On a rolling car carrier, two long tubes, 160 mm high, run side by side, and the wheels of the car rest on arms outside them. Each wheel's 5.8 kN acts 460 mm outside its tube's axis and tries to roll the tube outward. This part joins the two tubes near the axles and stops that. From the carrier's centre line, the tubes' inner faces are at 350 mm on each side. Two drive shafts, 30 mm in diameter, turn at 285 mm on each side, at the tubes' mid-height, and must pass freely. The carrier works outdoors under a roof; 2,160 ties are needed a year.

The two wheels roll their tubes in opposite directions, so the tie sees a constant bending moment of 5.8 x 0.46 = 2.67 kN m. A plate on edge is the cheapest shape for that.

It is S235, 700 long, 140 high and 8 mm thick, laser-cut and welded between the tubes. Where the shafts pass, the section modulus is 25,500 mm³, so the stress is 105 MPa. At 4 mm it would be 209 MPa, too close to the yield of 235. The height leaves 10 mm of tube above and below for the end welds.

The shaft holes are 40 mm, which gives 5 mm all round a 30 mm shaft for weld distortion and sag. They sit at mid-height, where bending stress is least, so they cost only 2% of the section modulus. Each leaves 45 mm of full plate next to the tube.

The model, in CadQuery:

```python
"""Cross tie."""

import cadquery as cq

SPINE = (80, 160, 5)
SPINE_Y = 390
AXLE_Y = 285
SPINE_IN = SPINE_Y - SPINE[0] / 2
TIE = (2 * SPINE_IN, 140, 8)
SHAFT_D = 30

result = (
    cq.Workplane("YZ")
    .rect(*TIE[:2])
    .pushPoints([(-AXLE_Y, 0), (AXLE_Y, 0)])
    .circle((SHAFT_D + 10) / 2)
    .extrude(TIE[2] / 2, both=True)
)
```
